This is the receiving half of a twin ultrasonic wedge. It guides sound from the steel to a 1.5 MHz array. Datum: the pitch axis, crossing the wedge's mid-plane.

- The steel is a cylinder of 550 mm radius, 14 mm from the axis.
- A 3 mm sound barrier fills the mid-plane; the transmitter's half lies beyond it. Both together must fit a 62 mm fork.
- An 8 mm pivot stands out 5 mm from the fork's inner face, on the datum.
- The array's centre is 14.5 mm off the mid-plane, and its four M3 screws stand on 52 × 17 mm.
- Longitudinal beams at about 40° in steel, crossing the transmitter's about 34 mm deep.
- Water at 0.5 bar comes by an M5 hose barb and must wet the sole.
- Echoes inside the wedge should not return to the array.
- Three a year.

Sound speed settles the material. Cross-linked polystyrene carries sound at 2,330 m/s, so a 15 degree slope gives sin⁻¹(5,900 / 2,330 × sin 15°), about 41 degrees in steel. The roof also leans 6.6 degrees towards the mid-plane, which brings the two beams together. They enter the steel 11.9 mm from the mid-plane, where its round surface leans 1.2 degrees the same way and takes back part of the roof's lean. Each beam then closes by 0.355 mm per mm of depth: 11.9 / 0.355 is about 34 mm, as asked. A lean of 6 degrees would give only 0.31 mm per mm and a crossing about 39 mm deep, 5 mm too deep. The designer of the transmitter's half is asked for the same 6.6 degrees, as the beams meet on the mid-plane only if both roofs lean alike.

The half is 29 mm wide, so with its partner and the barrier it makes 61 mm in the 62 mm fork. It is 80 mm long, milled all over, and its sole is hollowed to the 550 mm radius.

Plastic threads would wear, so the array's screws and the hose barb go into glued inserts. A 2.5 mm hole takes the water down to a channel 3 mm wide, which runs across the sole and along its outer side. Its floor is flat under the hollowed sole, so it is 1.2 deep by the mid-plane and 1.8 along the outer side.

Five grooves, 1.5 mm deep, in the thick end scatter the sound that runs on to it. They do not catch the sole's first echo: it leaves the sole at 15 degrees and strikes the roof about 14 mm from the array's centre, so part of it does return to the array. No groove in the end can stop that in so low a wedge. The echo has 48 mm to go from array to sole and back, so it trails the signal that caused it by about 20 µs, and must be read as that signal's ghost.

The part in FreeCAD (millimetres):

```python
"""Receiving wedge."""

import math
import FreeCAD as App
import Part
from FreeCAD import Vector

WELD_R = 550
SOLE = 14
BUTTON_D = 8
BUTTON_L = 5
WEDGE_W, WEDGE_L, WEDGE_ANGLE, WEDGE_TOP, WEDGE_LEDGE = 61, 80, 15, 16, 14
ROOF_ANGLE = 6.6  # the two beams cross about 34 mm deep in the steel, whose round surface takes back part of the lean
BARRIER_T, BARB_Y, INSERT_L, PROBE_INSERT_L = 3, 15, 10, 6
SERRATIONS, SERRATION_DEEP = [-10 + 5 * k for k in range(5)], 1.5  # they scatter the sound that reaches the thick end
BARB_Z, CHANNEL_W, CHANNEL_DEEP, CHANNEL_Y = (WEDGE_L - WEDGE_LEDGE) / 2, 3, 1.2, 26.5
PROBE_Y, PROBE_HOLES = 14.5, [(x, y) for x in (-26, 26) for y in (-8.5, 8.5)]
LEAD_IN, POINT = 0.3, math.tan(math.radians(31))
MX = Vector(-1, 0, 0)


def outline(x, corners):
    """A face at x through square corners (y, z) or (y, z, radius), the last one sharp."""
    points = [Vector(x, c[0], c[1]) for c in corners]
    edges, last = [], points[-1]
    for i, c in enumerate(corners):
        p, r = points[i], c[2] if len(c) > 2 else 0
        u = (points[i - 1] - p).normalize()
        v = (points[(i + 1) % len(points)] - p).normalize()
        start, end = p + u * r, p + v * r
        edges.append(Part.LineSegment(last, start).toShape())
        if r:
            middle = p + (u + v) * (r * (1 - math.sqrt(0.5)))
            edges.append(Part.Arc(start, middle, end).toShape())
        last = end
    return Part.Face(Part.Wire(edges))


def drilled(d, depth, way, at, through=True):
    """Cutters for a drilled hole, with the drill's point if it is blind."""
    if through:
        return [Part.makeCylinder(d / 2, depth + 0.01, at, way)]
    return [
        Part.makeCylinder(d / 2, depth, at, way),
        Part.makeCone(d / 2, 0, POINT * d / 2, at + way * depth, way),
    ]


def reamed(d, depth, way, at):
    """Cutters for a blind H7 hole with its lead-in."""
    core = round(d - 0.2, 1)
    return [
        Part.makeCone(d / 2 + LEAD_IN, d / 2, LEAD_IN, at, way),
        Part.makeCylinder(d / 2, depth - LEAD_IN, at + way * LEAD_IN, way),
        Part.makeCylinder(core / 2, 0.6, at + way * depth, way),
        Part.makeCone(core / 2, 0, POINT * core / 2, at + way * (depth + 0.6), way),
    ]


def roof(side):
    """Under the middle of a probe, with x toward the wedge's thin end."""
    crest = App.Placement(
        Vector(WEDGE_TOP, side * PROBE_Y, WEDGE_L / 2 - WEDGE_LEDGE),
        App.Rotation(Vector(0, 1, 0), WEDGE_ANGLE),
    )
    lean = App.Rotation(Vector(0, 1, 0), 90) * App.Rotation(Vector(1, 0, 0), -side * ROOF_ANGLE)
    return crest * App.Placement(Vector(0, 0, -34), lean)


side = 1

half = WEDGE_L / 2
low, high = sorted((side * BARRIER_T / 2, side * WEDGE_W / 2))
down = roof(side).Rotation.multVec(Vector(0, 0, -1))
outer, inner, start = (side * y for y in (CHANNEL_Y + CHANNEL_W / 2, CHANNEL_Y - CHANNEL_W / 2, BARRIER_T))
front, back = BARB_Z + CHANNEL_W / 2, BARB_Z - CHANNEL_W / 2

wedge = Part.makeBox(WEDGE_TOP + SOLE + 1, high - low, WEDGE_L, Vector(-SOLE - 1, low, -half))
above = Part.makeBox(200, 200, 100, Vector(-100, -100, 0))
wedge = wedge.cut(above.transformed(roof(side).toMatrix()))
wedge = wedge.cut(Part.makeCylinder(WELD_R, WEDGE_L, Vector(-SOLE - WELD_R, 0, -half)))

channel = [(outer, -half), (outer, front, 4.5), (start, front, 1.4), (start, back, 1.4), (inner, back, 1.5), (inner, -half)]
wedge = wedge.cut(outline(-SOLE - 1, channel).extrude(Vector(CHANNEL_DEEP + 1, 0, 0)))  # spreads the water across the sole and down its side

for x in SERRATIONS:
    corners = [
        Vector(x + SERRATION_DEEP, low, half),
        Vector(x, low, half - SERRATION_DEEP),
        Vector(x - SERRATION_DEEP, low, half),
    ]
    groove = Part.Face(Part.makePolygon(corners + corners[:1]))
    wedge = wedge.cut(groove.extrude(Vector(0, high - low, 0)))

barb = Vector(WEDGE_TOP, side * BARB_Y, BARB_Z)
cutters = reamed(BUTTON_D, BUTTON_L + 0.5, Vector(0, -side, 0), Vector(0, side * WEDGE_W / 2, 0))
for x, y in PROBE_HOLES:
    cutters += drilled(4.05, PROBE_INSERT_L + 1, down, roof(side).multVec(Vector(x, y, 0)), through=False)
cutters += drilled(CHANNEL_W - 0.5, WEDGE_TOP + SOLE - CHANNEL_DEEP, MX, barb)  # water to the channel
cutters += drilled(6.05, INSERT_L + 1, MX, barb, through=False)
for cutter in cutters:
    wedge = wedge.cut(cutter)

result = wedge.removeSplitter()
Part.show(result)
```
